The turning output of a robot-joint reducer, which is also the inner race of its bearing. z counts from the reducer's mounting face.

- Rollers: 6 x 5.8, crossed at 45°, pitch circle 84 at z = 44.
- Lip seal on a 78 land, z = 50 to 56.
- Driven link at z = 57: spigot 26, 8 long; eight M10 on 55, 15 deep, the first at 0°; O-ring 68 x 1.5.
- Thin gear cup: boss face 52 across at z = 40; eight M8 on 40 from 22.5°, reaching z = 50.5; four 5 mm dowels on 34 from 0°, reaching z = 50. The cup's floor behind the boss is at z = 36.6 and must stay clear.
- A 25.98 spigot centres the cup, up to z = 46.
- Torque 333 N m often, 550 N m rarely; tilting moment 250 N m.
- 3,000 a year.

The outside must be as hard as a bearing, while the middle is full of threads. So the flange is forged and turned in 100Cr6, then induction hardened only round its raceway and seal land. The threads stay soft; the fits are ground.

One 26 H7 bore centres both the cup and the driven link. The M10 holes are tapped through the 17 mm middle, so all 15 mm are full thread. Set 22.5° apart, M8 and M10 holes keep 2.8 of steel between them.

The back is dished. Its middle meets the boss at z = 40, but the rim reaches z = 38.5, which leaves 2 mm of steel beside the raceway. Flat at 40, it would leave 0.5. The rim still clears the cup's floor by 1.9.

The O-ring groove, 68 inside, lies outside every through hole, so the link's face seals them all.

CAD program (FreeCAD, mm):

```python
"""Output flange. Inner ring of the crossed roller bearing; the cup is bolted into its dished back."""

import math
import FreeCAD as App
import Part
from FreeCAD import Vector

EDGE = 0.5
LEAD_IN = 0.3
ROOT_R = 0.5  # inside corners of hardened rings
PIN_PRESS = 0.01
RACE_D, RACE_Z, RACE_GAP = 84, 44, 0.7  # each ring stands RACE_GAP off the pitch circle
ROLLER_D = 6
VEE = ROLLER_D / math.sqrt(2)  # from a roller's centre to the apex of each groove
RELIEF_W, RELIEF_H = 1, 0.3  # run-out for the wheel at the apex
SEAL_BORE = 78
OUTPUT_Z, OUTPUT_BORE = 57, 26  # H7, centres the driven link
OUTPUT_PCD, OUTPUT_COUNT, OUTPUT_THREAD = 55, 8, 10  # tapped through, for screws that go in 15 deep
OUTPUT_GROOVE_D, OUTPUT_GROOVE_W, OUTPUT_GROOVE_H = 68, 2.5, 1.2  # the driven link brings its O-ring, which shuts in the bore and all through holes
CUP_SCREW_PCD = 40
CUP_SCREW_COUNT = 8
CUP_SCREW = 8
DOWEL_PCD = 34
DOWEL_COUNT = 4
DOWEL_D = 5
BACK_Z, DISH_D, SHOULDER_Z = 38.5, 68, 49.5
BOSS_Z = 40


def half_section(corners):
    """Half the section of a turned piece, from corners (diameter, z). A third size breaks a square corner: a chamfer, or a radius if negative."""
    points = [Vector(d / 2, 0, z) for d, z, *_ in corners]
    breaks = []
    for i, corner in enumerate(corners):
        size = corner[2] if len(corner) == 3 else 0
        point = points[i]
        before = (points[i - 1] - point).normalize() * abs(size)
        after = (points[(i + 1) % len(points)] - point).normalize() * abs(size)
        breaks.append((point, before, after, size))
    edges = []
    for (point, before, after, size), (next_point, next_before, _, _) in zip(breaks, breaks[1:] + breaks[:1]):
        if size > 0:
            edges.append(Part.LineSegment(point + before, point + after).toShape())
        elif size < 0:
            middle = point + (before + after) * (1 - math.sqrt(0.5))
            edges.append(Part.Arc(point + before, middle, point + after).toShape())
        edges.append(Part.LineSegment(point + after, next_point + next_before).toShape())
    return Part.Face(Part.Wire(edges))


def vee_groove(side, stock=0):
    """Corners of a raceway, from the motor side on: side is 1 in the outer ring, -1 in the inner; stock lies on its flanks."""
    apex = VEE - stock * math.sqrt(2)
    land, neck, root = (RACE_D + 2 * side * depth for depth in (RACE_GAP, apex - RELIEF_W / 2, VEE + RELIEF_H))
    half = [(land, apex - RACE_GAP), (neck, RELIEF_W / 2), (root, RELIEF_W / 2)]
    return [(d, RACE_Z - w) for d, w in half] + [(d, RACE_Z + w) for d, w in reversed(half)]


def pitch_circle(pcd, count, z, start=0):
    """Points evenly spaced on a pitch circle at height z, the first at the angle start."""
    angles = [math.radians(start + i * 360 / count) for i in range(count)]
    return [Vector(pcd / 2 * math.cos(a), pcd / 2 * math.sin(a), z) for a in angles]


land = RACE_D - 2 * RACE_GAP
flange = half_section([
    (OUTPUT_BORE, BOSS_Z, LEAD_IN), (DISH_D, BOSS_Z), (DISH_D + 2 * (BOSS_Z - BACK_Z), BACK_Z), (land, BACK_Z, LEAD_IN),
    *vee_groove(-1), (land, SHOULDER_Z), (SEAL_BORE, SHOULDER_Z, -ROOT_R), (SEAL_BORE, OUTPUT_Z, EDGE), (OUTPUT_BORE, OUTPUT_Z, LEAD_IN),
]).revolve(Vector(0, 0, 0), Vector(0, 0, 1), 360)

groove_base = Vector(0, 0, OUTPUT_Z - OUTPUT_GROOVE_H)
groove = Part.makeCylinder(OUTPUT_GROOVE_D / 2 + OUTPUT_GROOVE_W, 2 * OUTPUT_GROOVE_H, groove_base)
groove = groove.cut(Part.makeCylinder(OUTPUT_GROOVE_D / 2, 2 * OUTPUT_GROOVE_H, groove_base))
flange = flange.cut(groove)

for point in pitch_circle(OUTPUT_PCD, OUTPUT_COUNT, BACK_Z):
    flange = flange.cut(Part.makeCylinder(OUTPUT_THREAD / 2, OUTPUT_Z, point))
for point in pitch_circle(CUP_SCREW_PCD, CUP_SCREW_COUNT, BACK_Z, 180 / CUP_SCREW_COUNT):
    flange = flange.cut(Part.makeCylinder(CUP_SCREW / 2, OUTPUT_Z, point))

sink_r = DOWEL_D / 2 + LEAD_IN
for point in pitch_circle(DOWEL_PCD, DOWEL_COUNT, BOSS_Z):
    flange = flange.cut(Part.makeCylinder((DOWEL_D - PIN_PRESS) / 2, OUTPUT_Z, point))
    flange = flange.cut(Part.makeCone(sink_r, 0, sink_r, point))

result = flange
Part.show(result)
```
